We need the fins for one side of a processor heatsink, 50,000 sets a year. Datum: middle of the foot at the outer face; x along the air, y up, z inward.

The set stands on a flat metal seat at y 0. The next set starts at z 20.8. Latches move beyond x ±39.6, and there is 61 mm of height.

Two 6 mm heat pipes cross the whole set at (±13.3, 30.7) and must give it their heat. Their tips end at the outer face and narrow to 3.6 mm over the last 2.2 mm. Three more 6 mm pipes make their bends inside this space. They climb from (0, −1.55) to (0, 48) and from (±17.4, −1.55) to (±29, 46.5), and need 1 mm of clearance.

The set's share of the air is 2.8 l/s at 35 °C, from either end, at 80 Pa at most. Air must not escape through the top. The set has to hold together while it is handled, before it is fixed down.

Thirteen fins of 0.35 mm aluminium 1050 stand at 1.6 mm pitch, 78 mm long and 60 mm high. The 1.25 mm gaps pass 2.8 l/s at about 2.9 m/s, for 96/444 × 78/2.5 × 4.9 = 33 Pa of friction; entry and pipes add to that.

Flanges folded along top and foot almost reach the next fin. They close the channels and give the foot an area to solder. Collars of 6.1 mm bore take the two crossing pipes, with 0.1 mm for solder. Only the outermost fin's collars stand clear, round the narrow tips; that fin gets its heat through its foot and from the next fin. Three slots, 8 mm wide, follow the climbing pipes and are open at the foot, so the bends fit inside the set.

Lock tabs set the pitch, three along the top and two along the foot. Each ends in a dovetail that hooks into the next fin, so the stack holds before soldering. All this suits one progressive die with a zipper station. Nickel plating follows, because bare aluminium does not take the solder.

The part in CadQuery (millimetres):

```python
"""Right fin stack. Zipped, and parted off behind the last fin. That of a side stack keeps its flanges, which reach the centre stack."""

import cadquery as cq

DECK = 4.5
SOLDER = 0.1  # room for solder in the collars and in the seat's pipe grooves
PIPE_D = 6
FLAT_H = 3
PIPE_PITCH = 8.7
PIPE_GROOVE_H = FLAT_H + SOLDER
LEG_Z = DECK - PIPE_GROOVE_H / 2
PIPES = {"centre": (0, 0, 52.5, 1), "outer": (2 * PIPE_PITCH, 29, 51, 1), "inner": (PIPE_PITCH, 13.3, 35.2, -1)}
FIN, PITCH, FIN_H, FIN_R, SEAM = 0.35, 1.6, 60, 1.5, 0.09
LONG_FINS, LONG_Y, SHORT_FINS, SHORT_Y = 21, 55.5, 13, 39
SLOT_W = 8
SHORT_LOCKS = (-30.3, 0, 30.3)
LONG_LOCKS = (-49.5, 0, 49.5)
LOCK_W, LOCK_H, LOCK_TAB = 3.2, 2.4, 2.2
HOOK_NECK, HOOK_HEAD, HOOK_L, HOOK_PLAY = 0.5, 1.4, 0.9, 0.02  # each lock's dovetail lies in a window of the next fin
NICK_H, NICK, LONG_NICKS, SHORT_NICKS = 6.5, 0.3, (12, 48), (30,)  # where each fin is cut off its strip


def mirrored(half):
    """A closed outline from its half at +x."""
    return [*half, *[(-x, *rest) for x, *rest in reversed(half)]]


def outline(corners):
    """A wire from corners (x, y) or (x, y, radius)."""
    face = cq.Face.makeFromWires(cq.Wire.makePolygon([cq.Vector(*c[:2]) for c in corners], close=True))
    for radius in {c[2] for c in corners if c[2:]}:
        spots = [cq.Vector(*c[:2]) for c in corners if c[2:] == (radius,)]
        face = face.fillet2D(radius, [v for v in face.Vertices() if any((v.Center() - s).Length < 1e-4 for s in spots)])
    return face.outerWire()


def lock_tab(x):
    """Corners of the two slits that free a lock tab in a fin's top edge."""
    root, r = FIN_H - LOCK_H, (LOCK_W - LOCK_TAB) / 2 - 0.1
    half = [(-LOCK_W / 2, FIN_H), (-LOCK_W / 2, root, r), (-LOCK_TAB / 2, root), (-LOCK_TAB / 2, FIN_H)]
    return [(x + dx, *rest) for dx, *rest in mirrored(half)]


def fin_stack(side):
    """Outline, flanges, collars and count of the right (1), centre (0) or left (-1) stack. Plates lie in x, y."""
    half, locks, nicks, count = (SHORT_Y, SHORT_LOCKS, SHORT_NICKS, SHORT_FINS) if side else (LONG_Y, LONG_LOCKS, LONG_NICKS, LONG_FINS)
    legs = sorted({(hand * low_y, hand * y, z - DECK, bend) for low_y, y, z, bend in PIPES.values() for hand in (-1, 1)})
    bottom = [(-half, 0)]
    for low_y, y, z, bend in legs:
        if bend == side:  # a slot for the pipe's bend
            along = cq.Vector(y - low_y, z + DECK - LEG_Z).normalized()
            across, end = cq.Vector(along.y, -along.x) * (SLOT_W / 2), cq.Vector(y, z) + along * (SLOT_W / 2)
            left, right = end - across, end + across
            feet = [(p.x - p.y * along.x / along.y, 0) for p in (left, right)]
            bottom += [feet[0], *[(p.x, p.y, SLOT_W / 2 - 0.1) for p in (left, right)], feet[1]]
    bottom.append((half, 0))
    top = [(-half, FIN_H, FIN_R), *[corner for x in locks for corner in lock_tab(x)], (half, FIN_H, FIN_R)]
    edge = [(half - depth, y + way * (NICK_H / 2 - depth)) for y in nicks for way, depth in ((-1, 0), (-1, NICK), (1, NICK), (1, 0))]
    corners = bottom + edge + top[::-1] + [(-x, y) for x, y in reversed(edge)]
    inset = half - FIN_R
    flanges = [[(max(min(x, inset), -inset), y) for x, y, *_ in pair] for pair in zip(corners, corners[1:]) if pair[0][1] == pair[1][1] in (0, FIN_H)]
    return corners, flanges, [(y, z) for _, y, z, bend in legs if bend != side], count


def make_fin(side, first=False):
    """Its lock tabs and collars set the pitch; each tab hooks behind the next fin."""
    corners, flanges, collars, _ = fin_stack(side)
    bore = (PIPE_D + SOLDER) / 2
    locks = [(x, y) for x in (SHORT_LOCKS if side else LONG_LOCKS) for y in (FIN / 2, FIN_H - FIN / 2) if x or y > FIN]  # none over the centre pipe
    dovetail = mirrored([(HOOK_NECK / 2, 0), (HOOK_HEAD / 2, HOOK_L)])
    hook = cq.Workplane("XZ").polyline(dovetail).close().extrude(FIN / 2, both=True)
    window = (
        cq.Workplane("XZ")
        .polyline(dovetail)
        .close()
        .offset2D(HOOK_PLAY, "intersection")
        .extrude(FIN / 2 + HOOK_PLAY, both=True)
    )

    fin = cq.Workplane("XY").add(outline(corners)).toPending().pushPoints(collars).circle(bore).extrude(FIN)
    for (x0, y), (x1, _) in flanges:
        corner = (min(x0, x1), y - FIN if y else 0, 0)
        fin = fin.union(cq.Workplane("XY", origin=corner).box(abs(x1 - x0), FIN, PITCH - SEAM, centered=False))
    fin = fin.union(cq.Workplane("XY").pushPoints(locks).rect(LOCK_TAB, FIN).extrude(PITCH))
    fin = fin.union(cq.Workplane("XY").pushPoints(collars).circle(bore + FIN).circle(bore).extrude(PITCH))
    for x, y in locks:
        if not first:
            fin = fin.cut(window.translate((x, y, 0)))
        fin = fin.union(hook.translate((x, y, PITCH)))
    return fin


side = 1

fin, count = make_fin(side), fin_stack(side)[-1]
others = cq.Workplane("XY")
for k in range(1, count):
    others.add(fin.translate((0, 0, k * PITCH)))
stack = make_fin(side, first=True).union(others, clean=False)

end = (count - 1) * PITCH + (PITCH - HOOK_PLAY if side else FIN)
beyond = cq.Workplane("XY", origin=(0, 0, end)).box(4 * LONG_Y, 4 * FIN_H, 2 * PITCH, centered=(True, True, False))

result = stack.cut(beyond, clean=False)
```
